Weight plates with bores of 50.4 to 51 mm slide onto this piece, which must turn freely on the end of a 30 mm barbell so that the plates need not turn with the bar. Measured inward from the bar's end, it has the space between an end stop at 0 and a thrust washer at 444 mm. Bought sintered bushes, 30 x 38 x 30 mm, are to carry it. It takes up to 150 kg of plates, which scrape along it many times a day; 600 a year.

The outside has to stay just under the smallest plate bore, so I start from 50 mm steel tube in S235. With 20 micrometres of chrome against scraping it measures 50.04 mm and leaves 0.36 mm for the tightest plate.

A bush sits at each end, as far apart as the length allows, so that uneven loading cannot rock the sleeve. Their seats are 38 mm across and 29 mm deep, turned into a 34 mm bore. Between them the bore clears the bar by 2 mm a side. The wall is 8 mm, and 6 mm over the bushes.

Each bush stands 1 mm proud, so bronze and not the steel tube rubs on the stop and the washer. The sleeve is 440.5 mm long; with both bushes that makes 442.5 mm and leaves 1.5 mm of end play. Both rims have a 1 mm chamfer to lead the plates on.

The part in FreeCAD (millimetres):

```python
"""Sleeve, drawn outward along z from its inner rim at z = 0, which lies 442.5 mm in from the bar's end.

ARM_X, HOUSING_X and SLEEVE_X are measured from the bar's middle.
"""

import FreeCAD as App
import Part
from FreeCAD import Vector

PLATE = 8
EDGE = 1
PIN_L = 24
ARM_X = 568
ARM_OUT = ARM_X + PIN_L + 2 * PLATE
BAR_L = 2250
BUSH_D = 38
BUSH_L = 30
PROUD = 1
END_PLAY = 1
STEADY_T = 4
THRUST_T = 6
BAR_PLAY = 1
HOUSING_L = 62
HOUSING_X = ARM_OUT + BAR_PLAY + STEADY_T
SLEEVE_D, SLEEVE_X = 50, HOUSING_X + HOUSING_L + THRUST_T + BAR_PLAY / 2 + PROUD  # Olympic plates, bore 50.4 to 51
SLEEVE_L, SLEEVE_BORE = BAR_L / 2 - END_PLAY - PROUD - SLEEVE_X, 34


def ring(d, bore, length, edge=0):
    """A length of tube or bar along z, its outer edges chamfered."""
    part = Part.makeCylinder(d / 2, length)
    if edge:
        rims = [e for e in part.Edges if isinstance(e.Curve, Part.Circle)]
        part = part.makeChamfer(edge, rims)
    if bore:
        part = part.cut(Part.makeCylinder(bore / 2, length))
    return part


pocket = BUSH_L - PROUD
sleeve = ring(SLEEVE_D, SLEEVE_BORE, SLEEVE_L, EDGE)
sleeve = sleeve.cut(Part.makeCylinder(BUSH_D / 2, pocket, Vector(0, 0, SLEEVE_L - pocket)))
sleeve = sleeve.cut(Part.makeCylinder(BUSH_D / 2, pocket))

result = sleeve
Part.show(result)
```
